- The lower half of a clamp that holds a cable conduit to a robot arm. A strap closes it from above.
- Datum: the flat land that it stands on, midway between two M6 threads 80 mm apart.
- The conduit is ribbed plastic, Ø50. It crosses the line of the screws at right angles, with its centre 46 mm above the land.
- M6 × 65 screws pass through the strap's ears, 10 mm thick, and through this part into the threads.
- The smallest land measures 110 × 40 mm.
- Some 3 kg of conduit and leads hangs on it and swings with the arm; it must not slip along.
- Dust and splashes.
- 360 a year.

The saddle must lift the conduit to 46 mm and grip it without crushing the leads inside. It is a block 102 mm long, 30 mm wide and 46 mm high, so its top lies on the conduit's centreline and the strap can be lifted straight off.

The half-round seat is cut to Ø49 for a Ø50 conduit. That 1 mm of squeeze holds it against sliding, and the 30 mm width spreads the grip over several ribs.

Two 6.6 mm holes, 80 mm apart, run the full height. About 12 mm of metal stays between each hole and the seat, and 21.5 mm under the conduit. The M6 × 65 screws pass 56 mm of clamp, which leaves 9 mm for the thread.

Aluminium 6061-T6 is light to carry on a moving arm and mills quickly from plate. The profile is milled in one pass round, then drilled. The outer corners have a 2 mm radius, and the block is painted.

The model, in build123d:

```python
"""Clamp saddle."""

import math
from dataclasses import dataclass
from build123d import *

NEAR, FAR = SIDES = (-1, 1)


def outline(points):
    """A face through corners (u, v), or (u, v, radius) where they are round."""
    face = Face(Wire.make_polygon([p[:2] for p in points]))
    for u, v, radius in (p for p in points if len(p) > 2):
        face = face.fillet_2d(radius, [face.vertices().sort_by_distance((u, v, 0))[0]])
    return face if face.normal_at().Z > 0 else -face


def turned(profile, plane=Plane.XY):
    """A solid of revolution about the plane's z, through (radius, height) corners."""
    return plane.location * Solid.revolve(Plane.XZ * outline(profile), 360, Axis.Z)


def top(z, x=0, y=0):
    return Plane((x, y, z), (1, 0, 0), (0, 0, 1))


def grid(wide, high):
    return sorted({(u * wide / 2, v * high / 2) for u in SIDES for v in SIDES})


THREAD = {3: 0.5, 4: 0.7, 5: 0.8, 6: 1, 8: 1.25, 10: 1.5, 12: 1.75, 16: 2, 20: 2.5, 24: 3, 30: 3.5}  # coarse pitches
TAP_DRILL = {3: 2.5, 4: 3.3, 5: 4.2, 6: 5, 8: 6.8, 10: 8.5, 12: 10.2, 16: 14, 20: 17.5, 24: 21, 30: 26.5}
CLEARANCE = {3: 3.4, 4: 4.5, 5: 5.5, 6: 6.6, 8: 9, 10: 11, 12: 13.5, 16: 17.5, 20: 22, 24: 26, 30: 33}  # ISO 273, medium
COUNTERBORE = {4: 8, 5: 10, 6: 11, 8: 15, 10: 18, 12: 20, 16: 26, 20: 33}  # DIN 974-1
DRILL_POINT = 118


@dataclass
class Holes:
    """Holes that go in at a face: plain, reamed, or tapped to a depth; sink is a counterbore's diameter and depth."""

    face: Plane
    points: list
    d: float
    depth: float
    through: bool = False
    tapped: bool = False
    reamed: bool = False
    sink: tuple = (0, 0)
    over: float = 0  # cast skin that may stand above the face
    fine: float = 0  # the pitch, if it is not the coarse one

    @property
    def pitch(self):
        return self.fine or THREAD[self.d]

    @property
    def drill(self):
        return self.d - self.fine if self.fine or not self.tapped else TAP_DRILL[self.d]

    @property
    def drilled(self):
        return self.depth + (3 * self.pitch if self.tapped and not self.through else 0)

    def places(self, rise=0):
        return [self.face.location * Pos(u, v, rise) for u, v in self.points]

    def heads(self):
        return self.places(-self.sink[1])

    def threads(self):
        return [{"male": False, "d": self.d, "pitch": self.pitch, "from": a.position, "to": b.position} for a, b in zip(self.places(), self.places(-self.depth))]

    def cutters(self):
        r, core, mouth = self.d / 2, self.drill / 2, max(self.sink[0], self.d) / 2
        point = 0 if self.through else core / math.tan(math.radians(DRILL_POINT / 2))
        wall = [(0, self.over), (mouth, self.over), *([(mouth, -self.sink[1]), (r, -self.sink[1])] if self.sink[0] else []), (r, -self.depth)]
        wall += [(core, -self.depth), (core, -self.drilled)] if self.drilled > self.depth else []
        hole = turned([*wall, (0, -self.drilled - point)])
        return [place * hole for place in self.places()]


def cleared(face, points, size, depth, sunk=0, **how):
    return Holes(face, points, CLEARANCE[size], depth, through=True, sink=(COUNTERBORE[size], sunk) if sunk else (0, 0), **how)


def machine(cuts):
    """Takes these features off the piece that is being built: first the faces and seats, then the holes."""
    for holes in (False, True):
        if cutters := [solid for cut in cuts.values() if isinstance(cut, Holes) == holes for solid in cut.cutters()]:
            add(cutters, mode=Mode.SUBTRACT)


CLAMP_SCREWS = grid(80, 0)
CONDUIT = 50
CLAMP_LENGTH = 102
CLAMP_WIDTH = 30
SADDLE = 46
CLAMP_BORE = CONDUIT - 1
SADDLE_CUTS = {"screw holes": cleared(top(SADDLE), CLAMP_SCREWS, 6, SADDLE)}


def saddle_outline():
    with BuildSketch() as sketch:
        add(outline([(-CLAMP_LENGTH / 2, 0, 2), (CLAMP_LENGTH / 2, 0, 2), (CLAMP_LENGTH / 2, SADDLE, 2), (-CLAMP_LENGTH / 2, SADDLE, 2)]))
        with Locations((0, SADDLE)):
            Circle(CLAMP_BORE / 2, mode=Mode.SUBTRACT)
    return sketch.face()


def frame(*parts):
    """Planes and locations, each in the one before."""
    return math.prod((part.location if isinstance(part, Plane) else part for part in parts), start=Location())


def xyz(vector):
    return [round(value, 6) + 0 for value in vector]


def point(*parts):
    return xyz(frame(*parts[:-1], Pos(parts[-1])).position)


face = saddle_outline()
cuts = SADDLE_CUTS

with BuildPart() as half:
    extrude(Plane.XZ * face, CLAMP_WIDTH / 2, both=True)
    machine(cuts)

result = half.part
```
